Above the main filter of a clean bench sits an air box with the blower hanging in it. This part forms the box's top and two sides; flat plates close the front and rear. Heights are from the flat frame it stands on, widths from the centre.

- Foot: inner faces 381 mm to each side; 542 mm front to rear.
- Blower: 3.7 kg, lowered in from above. Its hanging part is 260 mm square and reaches 88 mm below the top face. Its 340 mm square plate stands on four M4 rubber mounts, 320 mm apart each way.
- A square foam gasket, 280 mm inside and 296 mm outside, seals the plate to the top.
- A slotted plate fills the box at 12 to 13.2 mm. Keep 20 mm between it and the blower.
- Top face: at most 134 mm high, to pass the front opening.
- Cables and a hose pass on the right, 365 to 385 mm out and 48 to 110 mm up.
- One M4 pressure tap.
- 400 a year.

Height is the first limit. The slotted plate ends at 13.2 mm, the blower needs 20 mm above it and hangs 88 mm deep, which adds up to 121 mm. I make the hood 125 mm high, under the 134 mm allowed.

A plain box 762 mm wide would fill the space where the cables and hose run. So the flat top is only 446 mm wide, enough for the blower's 340 mm plate, and the flanks slope down at 32° to the foot. At 375 mm from the centre the flank is only 30 mm high, well under the wiring.

The lowest 25 mm of each side is vertical, so the slotted plate meets a square wall.

The throat is 280 mm square. It matches the gasket and leaves 10 mm around the blower's hanging part.

All this is one piece of 1.2 mm DC01 steel with four bends, laser cut, folded, welded to its neighbours and powder coated. Five 5.4 mm holes take M4 clinch nuts: four for the mounts and one in the right flank for the pressure tap.

The part in OpenSCAD (millimetres):

```openscad
// Plenum hood. Here z = 0 is the floor under the bench and y = 0 the bench's back; the frame that the hood stands on has its top at z = HOOD_Z.

$fn = 96;

T = 1.2;  // sheet; the inside radius of every bend is one thickness
CEILING = 1210;
CHAMBER = 30;
SHELF = CEILING + CHAMBER;
FILTER = [780, 560];
FILTER_H = 69;
FILTER_RIM = 18;
FILTER_Y = -330;
SQUEEZED = 5.3;
FILTER_Z = SHELF + T + SQUEEZED;
CLAMP_Z = FILTER_Z + FILTER_H + SQUEEZED;
CLAMP_T = 3;
HOOD_X = (FILTER[0] - FILTER_RIM) / 2;  // its walls stand over the middle of the filter's rim
HOOD_Y = (FILTER[1] - FILTER_RIM) / 2;
HOOD_Z = CLAMP_Z + CLAMP_T;
HOOD_H = 125;
SKIRT = 25;
SLOPE = 32;
DECK = HOOD_Z + HOOD_H;
DECK_X = HOOD_X - (HOOD_H - T - SKIRT) / tan(SLOPE);
THROAT = 280;
MOUNT_GRID = 320;
CLINCH_M4 = 5.4;
OVERRUN = 10;  // the section is drawn this far past the skirt's edge, then trimmed

// On the right flank of the plenum's hood.
module on_slope(x, y) {
    translate([DECK_X, y, DECK - T])
        rotate([0, SLOPE, 0])
            translate([(x - DECK_X) / cos(SLOPE), 0, 0])
                children();
}

// The space under the sheet, with sharp corners: x across, y up.
module underside() {
    polygon([
        [-HOOD_X, HOOD_Z - OVERRUN],
        [HOOD_X, HOOD_Z - OVERRUN],
        [HOOD_X, HOOD_Z + SKIRT],
        [DECK_X, DECK - T],
        [-DECK_X, DECK - T],
        [-HOOD_X, HOOD_Z + SKIRT]
    ]);
}

// The folded sheet, seen from the front.
module section() {
    difference() {
        offset(r = 2 * T) offset(delta = -T) underside();
        offset(r = T) offset(delta = -T) underside();
        translate([-HOOD_X - OVERRUN, HOOD_Z - 2 * OVERRUN])
            square([2 * (HOOD_X + OVERRUN), 2 * OVERRUN]);
    }
}

// Round hole through the wall.
module hole(d, reach = 8) {
    cylinder(d = d, h = 2 * reach, center = true);
}

module opening(width, height, radius = 2, reach = 3) {
    linear_extrude(2 * reach, center = true)
        offset(r = radius)
            square([width - 2 * radius, height - 2 * radius], center = true);
}

difference() {
    translate([0, FILTER_Y, 0])
        rotate([90, 0, 0])
            linear_extrude(2 * HOOD_Y, center = true)
                section();

    translate([0, FILTER_Y, DECK])
        opening(THROAT, THROAT);

    // M4 clinch nuts
    for (i = [-1, 1], j = [-1, 1])
        translate([i * MOUNT_GRID / 2, FILTER_Y + j * MOUNT_GRID / 2, DECK - T])
            hole(CLINCH_M4);

    // pressure over the filter
    on_slope(310, -450)
        hole(CLINCH_M4);
}
```
